- Joins a small robot's last reducer to its tools, which renters change often.
- Tool side: ISO 9409-1-31.5-4-M5, with Ø40 outside, Ø20 H7 recess, four M5 on Ø31.5 and a 5 mm pin hole on the same circle.
- Datum: the reducer's output face. It has a Ø22 centring recess 0.8 mm deep and six M3 threads, 6 mm deep, on Ø13.6. The tool face lies 14 mm in front.
- A lip seal for a 22 mm shaft lies 1.5 to 5.5 mm from the datum. The reducer's fixed Ø40 front face is also at 5.5.
- For zeroing, a gauge key 4 mm thick must drop in from outside, down to 17.5 mm from the axis.
- Peak loads: 8.3 N m about the axis, 16 N m tilting.
- 500 a year, washed down.

Tool threads that are used every week wear out in aluminium, so the flange is C45, turned, drilled and plated with 25 µm of chemical nickel. Blackening does not stand up to washing: the seal's track, the recess and the threads would rust. A coat of 10 µm has pores, through which washed steel still rusts. All fits and threads are to size after plating. Before it, the recess, the pin hole and the keyway are therefore cut 0.05 mm wider, the hub and the Ø40 disc are turned 0.05 mm smaller, and the M5 threads are tapped 0.1 mm larger in pitch diameter, as a coat on 60° flanks counts four times there.

A Ø22 hub, 6 mm long, centres in the reducer and is the seal's track. The Ø40 disc in front is 8 mm thick and clears the reducer's fixed face by 0.5 mm. The M5 threads run right through it, so a tool screw may enter 8 mm at most before it rubs there.

The six M3 screws must fit inside the 20 mm recess. It is 6 mm deep, and their heads are sunk another 3 mm into its floor, which leaves 5 mm of steel under them. To carry 8.3 N m by friction on a 6.8 mm radius they need 8.3 / 0.0068 / 0.15 / 6 = 1.4 kN each, which M3 of class 12.9 can give.

A keyway 4 mm wide and 2.5 mm deep crosses the rim for the gauge key. Its bottom is a half round of 2 mm radius, so the key's edge must be rounded to match; a square one would stop about 2 mm short.

The model, in CadQuery:

```python
"""Tool flange: C45 with 0.025 mm of chemical nickel. All sizes hold after plating."""

import cadquery as cq

LEAD_IN = 0.5  # chamfer at each seat
SLIP = 0.03  # play of a pilot in its seat, taken off the pilot
MARK_D = 4
KEYWAY = 2.5  # depth of the keyway in the rim, into which the gauge key drops; MARK_D is its width
CLEAR = {2: 2.4, 2.5: 2.9, 3: 3.4, 4: 4.5, 5: 5.5, 6: 6.6, 8: 9}  # ISO 273 medium
J6_OUT_PCD, J6_OUT_N = 13.6, 6  # cup-type unit 11
FLANGE_D, FLANGE_T, FLANGE_PCD, FLANGE_RECESS, FLANGE_RECESS_DEPTH, FLANGE_PIN = 40, 8, 31.5, 20, 6, 5  # ISO 9409-1-31.5-4-M5
FLANGE_HUB = 22
FLANGE_HUB_L = 6
FLANGE_FACE = FLANGE_HUB_L + FLANGE_T


def nose(r, z):
    """Corners of a pilot's lower end with its lead-in."""
    return [(r - LEAD_IN, z), (r, z + LEAD_IN)]


def flange_profile():
    r, hub, floor = FLANGE_D / 2, (FLANGE_HUB - SLIP) / 2, FLANGE_FACE - FLANGE_RECESS_DEPTH
    outside = [*nose(hub, 0), (hub, FLANGE_HUB_L), (r, FLANGE_HUB_L), (r, FLANGE_FACE - LEAD_IN), (r - LEAD_IN, FLANGE_FACE)]
    inside = [(FLANGE_RECESS / 2 + LEAD_IN, FLANGE_FACE), (FLANGE_RECESS / 2, FLANGE_FACE - LEAD_IN), (FLANGE_RECESS / 2, floor), (0, floor), (0, 0)]
    return outside + inside


piece = cq.Workplane("XZ").polyline(flange_profile()).close().revolve(360, (0, 0), (0, 1))

# tool screws
piece = (
    piece.copyWorkplane(cq.Workplane("XY", origin=(0, 0, FLANGE_FACE)))
    .polarArray(FLANGE_PCD / 2, 45, 360, 4)
    .hole(5)
)

# tool pin
piece = (
    piece.copyWorkplane(cq.Workplane("XY", origin=(0, 0, FLANGE_FACE)))
    .pushPoints([(0, FLANGE_PCD / 2)])
    .hole(FLANGE_PIN)
)

# screws and screw heads
piece = (
    piece.copyWorkplane(cq.Workplane("XY", origin=(0, 0, FLANGE_FACE - FLANGE_RECESS_DEPTH)))
    .polarArray(J6_OUT_PCD / 2, 45, 360, J6_OUT_N)
    .cboreHole(CLEAR[3], 6, 3)
)

# J6 mark
piece = (
    piece.copyWorkplane(cq.Workplane("XY", origin=(0, 0, FLANGE_FACE)))
    .center(0, KEYWAY - (FLANGE_D + MARK_D) / 2 - MARK_D)
    .slot2D(3 * MARK_D, MARK_D, 90)
    .cutBlind(-(FLANGE_T + 0.5))
)

result = piece
```
